When a rack drawer is pulled out, something must stop it, and a finger must be able to release it without tools. Design that stop; there is one at each side, 8,000 a year.

The origin is an M4 stud on the drawer's deck, with y to the rear and z up. A peg, 3.5 across and 0.6 high, stands at y 15. A flange nut 10 mm across clamps the part. The drawer's side wall begins to curve up 5.5 mm outboard.

The fixed stop is a 1 mm plate with its underside at z 10, spanning x ±4. With the drawer fully out, its rear face is at y -50 and the housing's mouth at y -63. Behind the stop, a rail's edge runs 4 mm outboard of the stud, at the same height. The drawer must go back in without anyone touching the part. It is used indoors, rarely, but must work after years at rest.

A moulded spring arm does the whole job in one piece. Acetal suits it because it springs back well after long rest and slides on painted steel.

The arm rises from the base to a hook at y -50, which stands 2 mm above the stop's underside. Pressing it clear strains the 3 mm root by about 1.5 x 3 x 2/44² = 0.5 %, which is low. Because the arm's top slopes up to the hook, the stop pushes it down when the drawer goes in.

A finger pad runs on under the stop, 0.3 mm below it, and ends 12 mm outside the mouth. A ramp on its tip leads it back under.

The hook is 3.5 wide on a 7 mm arm, so it stays 2.25 mm clear of the rail's edge. A 3.9 mm hole over the peg keeps the part from turning with its nut.

The underside of the arm is open, so the mould's cavity half forms it without a slide.

The part in CadQuery (millimetres):

```python
"""Drawer catch."""

import cadquery as cq

T = 1  # thickness and inside bend radius
CORNER = 2.5
RAIL_PLAY = 1
STOP_Y = 13
STROKE = 160
PAN_SIDE = 11
DECK = 2 * T  # top of the pan's floor
KEY_D = 3.5
CATCH_Y = 224
CATCH_KEY = 15
CATCH_W, CATCH_T, CATCH_BASE_W, CATCH_BASE, CATCH_HOLE = 7, 3, 10, (-6, CATCH_KEY + 4), 4.3
CATCH_HOOK, CATCH_BITE = STOP_Y + STROKE + T - CATCH_Y, 2  # where it meets the stop, and how far it stands above the rail's underside
CATCH_PAD_L, CATCH_PAD_T = 25, 2  # at the stop, the finger pad stands out of the housing's mouth
CATCH_LEAD_L, CATCH_LEAD_H = 5, 1.2  # a ramp on the pad's tip leads it under the stop
CATCH_HOOK_W = 3.5  # the hook is narrower than the arm, so that it springs up beside the rail
DRAFT = 1


def catch_underside():
    """From the base, along the arm and the pad; the pad passes under the rail."""
    low = PAN_SIDE + RAIL_PLAY - DECK - 0.3 - CATCH_PAD_T
    return [(CATCH_BASE[0], 0), (CATCH_HOOK + CATCH_T, low), (CATCH_HOOK - CATCH_PAD_L, low)]


root, knee, (tip, low) = catch_underside()
pad, hook = low + CATCH_PAD_T, PAN_SIDE + RAIL_PLAY - DECK + CATCH_BITE

# room for the rail beside the hook
room = (
    cq.Workplane("XY", origin=(0, CATCH_HOOK, pad))
    .rarray(CATCH_W + CATCH_HOOK_W, 1, 2, 1)
    .box(CATCH_W, 2 * CATCH_PAD_L, CATCH_T, centered=(True, True, False))
)

# a springy arm that butts on the rail's stop until it is pressed down
arm = (
    cq.Workplane("YZ")
    .polyline([(0, 0), root, knee, (tip, low), (tip, pad - CATCH_LEAD_H), (tip + CATCH_LEAD_L, pad), (CATCH_HOOK, pad), (CATCH_HOOK, hook),
               (CATCH_HOOK + 1, hook), (root[0], CATCH_T), (0, CATCH_T)])
    .close()
    .extrude(CATCH_W / 2, both=True)
    .cut(room)
    .edges("|Z").edges("<Y")
    .fillet(CORNER)
)

base = (
    cq.Workplane("XY", origin=(0, sum(CATCH_BASE) / 2, 0))
    .placeSketch(cq.Sketch().rect(CATCH_BASE_W, CATCH_BASE[1] - CATCH_BASE[0]).vertices().fillet(1))
    .extrude(CATCH_T, taper=DRAFT)
)

holes = (
    cq.Workplane("XY")
    .circle(CATCH_HOLE / 2)
    .extrude(CATCH_T)
    .moveTo(0, CATCH_KEY)
    .circle(KEY_D / 2 + 0.2)
    .extrude(CATCH_T)
)

result = arm.union(base).cut(holes)
```
